A condiment basket stands on parallel ribs that run from front to back; each carries the floor and holds up the front and back rims. The rims are 3.8 mm wires centred 69 mm above the table and 100 mm either side of the basket's middle, and the rib is welded to their inner sides without standing above them. Measured forward from the middle, 3 mm floor wires lie across it at -82.5, -55, 0, 27.5, 55 and 82.5 mm, a 3 mm post stands on it at -27.5 mm, and on the middle rib two handle legs are welded to its side at -9 and 51 mm, each pulling up with 30 N. Any rib may also carry 7 N at mid-span when the basket is lifted. It rests on bare tables, is wiped daily, and is needed 210,000 times a year.

One wire can do all of this if it lies flat on the table and turns up at both ends, so the rib is a U bent in one plane. I use 3 mm C10C steel: it matches the floor wires, so both heat evenly in a resistance weld, and its low carbon keeps the welds soft. Bare, it would rust under the daily wiping and stain the table, so the basket is chrome-plated once it is welded.

With 7 N in the middle of its 187 mm base the stress is 7 × 187 / 4 / 2.65 = 123 MPa, under half the yield of about 260 MPa. The rear handle leg pulls between the post and a floor wire, 27.5 mm apart and only 9 mm from the wire. With both as supports that gives 30 × 9 × 18.5 / 27.5 / 2.65 = 69 MPa.

A CNC wire former makes both bends at 5 mm on the centre line, which leaves 3.5 mm inside, more than one wire diameter. The legs lean out by 2.5°, so the basket opens upward and they meet the rims at weld height. The tips run 1.8 mm past the weld, ending 0.1 mm below the rim's top, and have a 0.4 mm chamfer so that they don't scratch hands.

The model, in CadQuery:

```python
"""Cross rib. x runs forward from the basket's middle; z = 0 is the centre line of the base, 1.5 mm above the table."""

from math import cos, radians, sin, tan
import cadquery as cq

RIB_D = 3                               # ribs and posts
RIM_D = 3.8                             # rims
RIB_R = 5                               # bend radii, on the centre line
CHAMFER = 0.4                           # on the ends that stay free
BITE = 0.05                             # overlap of two touching wires, clamped for welding
TOUCH = (RIB_D + RIM_D) / 2 - BITE      # between the centres of a thin and a thick wire
DEPTH = 200                             # along x, between the centres of the front and back rims
RIM_Z = 69
LEAN = 2.5                              # the walls open upward
TIP = 1.8                               # uprights run on past their weld, and end about level with the top of the rim
CROSS_Z = RIB_D / 2                     # the cross ribs lie on the table

# Centre line of a U in the xz plane, whose leaning legs touch the inside of two rims
lean = radians(LEAN)
height = RIM_Z - CROSS_Z
at_rim = DEPTH / 2 - TOUCH / cos(lean)
foot_x = at_rim - height * tan(lean)
top_x = at_rim + TIP * tan(lean)
top_z = height + TIP

# The bends start and end this far from the corners
setback = RIB_R * tan(radians(90 - LEAN) / 2)
bend_x = foot_x + setback * sin(lean)
bend_z = setback * cos(lean)

path = (
    cq.Workplane("XZ")
    .moveTo(-top_x, top_z)
    .lineTo(-bend_x, bend_z)
    .tangentArcPoint((-foot_x + setback, 0), relative=False)
    .lineTo(foot_x - setback, 0)
    .tangentArcPoint((bend_x, bend_z), relative=False)
    .lineTo(top_x, top_z)
)

end_plane = cq.Plane(
    origin=(-top_x, 0, top_z), xDir=(0, 1, 0), normal=(sin(lean), 0, -cos(lean))
)

rib = (
    cq.Workplane(end_plane)
    .circle(RIB_D / 2)
    .sweep(path)
    .faces("%PLANE")
    .edges()
    .chamfer(CHAMFER)
)

result = rib
```
